A welding robot needs a pedestal 280 mm high between its floor stand and its base, 1,000 a year, with less than €5,000 of tooling. Take the centre of the top face as datum, x forward and z up: the base above has four 18 mm holes on a 240 mm square, and the stand below has M16 threads on the same square. A connector box 157 mm wide slides in from the rear onto a floor at z = -256, with M6 screws at (8, ±39) and (60, ±63) and an M6 earth screw at (38, 60); the tip of the box's own M4 earth screw stands 2 mm below that floor at (50, 20) and needs a clear hole; a 36 mm harness bends up at the front under a hood, which seats at x = 142 with six M6 at y = ±62 and z = -57, -77 and -167. The pedestal carries about 120 kg, and 1,050 N m of overturning in an emergency stop.

The box must enter from behind and the harness needs room in front, so the column is a U, open to the rear, between two flanges 283 mm square. Cast iron from a sand pattern gives this shape in one piece within the tooling limit.

The side walls are mostly 15 mm thick and stand 160 mm apart, which leaves the box 1.5 mm a side. The front wall is 14 mm and has an 88 by 140 mm window inside the hood's raised seat. A bar left standing in the window gives the harness a place to be tied. Ribs 11 mm thick brace the side walls on the floor.

The head is 26 mm thick and tapped M16 right through for the base. The sole is 24 mm, with pads to 29 mm under the bolt heads. In an emergency stop over a corner, one bolt sees 1,050 / 0.34 = 3.1 kN, little for M16. Only the two end faces and the holes are machined; the hood's seat stays as cast.

CAD program (CadQuery, mm):

```python
"""Pedestal."""

import math
import cadquery as cq


def grid(us, vs):
    return [(u, v) for u in us for v in vs]


PEDESTAL_HEIGHT = 280
STOCK = 2.5
DRAFT = 1.5
PITCH = {6: 1, 16: 2}
CLEAR = {16: 18}
TOOLING = 6.6
TRUNK = 18.2
FOOT_BOLTS = grid((-120, 120), (-120, 120))
FOOT_SIDE = 283
SOLE, SOLE_TOP, SOLE_PAD, HEAD_UNDER, HEAD_EDGE, HOOD_SEAT = -PEDESTAL_HEIGHT, -256, -251, -26, 9, 142
COLUMN_HALF = [(134, 72, 10), (110, 95, 20), (84, 95, 10), (76, 101, 8), (54, 101, 8), (46, 95, 10),
               (33, 95, 5), (33, 80, 5), (102, 80, 14), (120, 62, 8)]
PEDESTAL_COLUMN = COLUMN_HALF + [(x, -y, radius) for x, y, radius in reversed(COLUMN_HALF)]
PEDESTAL_RIB = [(-34, SOLE_TOP - 2), (50, SOLE_TOP - 2), (50, -194)]
WINDOW_MIDDLE = -112
PANEL_FOOT_SCREWS = grid([8], (-39, 39))
BULKHEAD_SCREWS = grid([60], (-63, 63))
FRAME_EARTH = [(38, 60)]
EARTH_SCREW = [(50, 20)]
HOOD_ROWS = (-55, 35, 55)
HOOD_SCREWS = [(y, z + WINDOW_MIDDLE) for y, z in grid((-62, 62), HOOD_ROWS)]
NOTCH, PEDESTAL_TOOLING = 8, grid((-36, 36), (-122, 122))  # tooling holes


def outline(corners):
    """A polygon of (u, v, radius) corners."""
    sketch = cq.Sketch().polygon([c[:2] for c in corners + corners[:1]])
    for u, v, radius in corners:
        if radius:
            sketch = sketch.reset().vertices(cq.NearestToPointSelector((u, v, 0))).fillet(radius)
    return sketch.reset()


def rounded(width, height, corner):
    """A rectangle with rounded corners."""
    return cq.Sketch().rect(width, height).vertices().fillet(corner).reset()


def cove(u, v, way, radius):
    """The section of a fillet in a corner that opens toward way along u, and up along v."""
    far, top = u + way * (radius + 1), v + radius + 1
    return outline([(u - way, v - 1, 0), (far, v - 1, 0), (far, v, 0), (u, v, radius), (u, top, 0), (u - way, top, 0)])


def drills(at, size, start, end):
    """Cylinders along z, from one level up to another."""
    return cq.Workplane("XY", origin=(0, 0, start)).pushPoints(at).circle(size / 2).extrude(end - start)


def pedestal_skin():
    foot = rounded(FOOT_SIDE, FOOT_SIDE, 20)
    sole = cq.Workplane("YX", origin=(0, 0, SOLE_TOP)).placeSketch(foot).extrude(SOLE_TOP - SOLE, taper=DRAFT)
    head = cq.Workplane("XY", origin=(0, 0, HEAD_UNDER)).placeSketch(foot).extrude(-HEAD_UNDER, taper=DRAFT)
    column = (
        cq.Workplane("XY", origin=(0, 0, SOLE_TOP))
        .placeSketch(outline(PEDESTAL_COLUMN))
        .extrude(HEAD_UNDER - SOLE_TOP)
    )
    # the column's roots in the sole and the head
    skin = (
        sole.union(column)
        .union(head)
        .faces("|Z")
        .edges(cq.selectors.BoxSelector((10, -115, SOLE - 10), (138, 115, 10)))
        .fillet(5)
    )

    # rounded lower edges of the head
    skin = skin.cut(
        cq.Workplane("XZ", origin=(0, FOOT_SIDE, 0))
        .placeSketch(cove(-FOOT_SIDE / 2, HEAD_UNDER, 1, HEAD_EDGE))
        .extrude(2 * FOOT_SIDE)
    )
    for side in (-1, 1):
        skin = skin.cut(
            cq.Workplane("YZ", origin=(-FOOT_SIDE, 0, 0))
            .placeSketch(cove(side * FOOT_SIDE / 2, HEAD_UNDER, -side, HEAD_EDGE))
            .extrude(2 * FOOT_SIDE)
        )

    # bolt pads
    skin = skin.union(
        cq.Workplane("XY", origin=(0, 0, SOLE_TOP))
        .pushPoints(FOOT_BOLTS)
        .circle(18)
        .extrude(SOLE_PAD - SOLE_TOP, taper=10)
    )

    # ribs
    for y in (93, -82):
        skin = skin.union(cq.Workplane("XZ", origin=(0, y, 0)).polyline(PEDESTAL_RIB).close().extrude(11))

    # notches in the head and the sole
    for y in (-138, 138):
        skin = skin.cut(
            cq.Workplane("YX", origin=(0, y, STOCK))
            .placeSketch(rounded(80, 124, 16))
            .extrude(STOCK + NOTCH, taper=40)
        )
        skin = skin.cut(
            cq.Workplane("XY", origin=(0, y, SOLE - STOCK))
            .placeSketch(rounded(124, 80, 16))
            .extrude(STOCK + NOTCH, taper=40)
        )

    # hood seat
    return skin.union(
        cq.Workplane("YZ", origin=(130, 0, WINDOW_MIDDLE))
        .placeSketch(rounded(140, 156, 6))
        .extrude(HOOD_SEAT - 130)
    )


def pedestal_room():
    window = cq.Workplane("YZ", origin=(110, 0, WINDOW_MIDDLE)).placeSketch(rounded(88, 140, 14)).extrude(40)
    # the harness is tied to the mullion
    mullion = (
        cq.Workplane("XY", origin=(132, TRUNK + 5, SOLE_TOP))
        .placeSketch(rounded(16, 10, 3))
        .extrude(HEAD_UNDER - SOLE_TOP)
    )
    return window.cut(mullion)


def hood_screw():
    """A blind M6 tapped hole with its pilot hole, along x from the hood seat."""
    size, depth = 6, 12
    drill, deep = size - PITCH[size], depth + 3 * PITCH[size]
    tip = deep + drill / 2 * math.tan(math.radians(20))
    return (
        cq.Workplane("XY")
        .polyline([
            (HOOD_SEAT, 0),
            (HOOD_SEAT, size / 2),
            (HOOD_SEAT - depth, size / 2),
            (HOOD_SEAT - depth, drill / 2),
            (HOOD_SEAT - deep, drill / 2),
            (HOOD_SEAT - tip, 0),
        ])
        .close()
        .revolve(360, (0, 0, 0), (1, 0, 0))
    )


piece = pedestal_skin().cut(pedestal_room())

# tooling holes
piece = piece.cut(drills(PEDESTAL_TOOLING, TOOLING, SOLE - 1, 1))

# hood screws
screw = hood_screw()
for y, z in HOOD_SCREWS:
    piece = piece.cut(screw.translate((0, y, z)))

# foot bolts
piece = piece.cut(drills(FOOT_BOLTS, CLEAR[16], SOLE - 1, SOLE_PAD + 1))

# panel and earth screws
piece = piece.cut(drills(PANEL_FOOT_SCREWS + BULKHEAD_SCREWS + FRAME_EARTH, 6, SOLE - 1, SOLE_TOP + 2 * PITCH[6] + 1))

# room for the earth screw's tip
piece = piece.cut(drills(EARTH_SCREW, TOOLING, SOLE - 1, SOLE_TOP + 1))

# base bolts
piece = piece.cut(drills(FOOT_BOLTS, 16, HEAD_UNDER - 2 * PITCH[16] - 1, 1))

result = piece
```
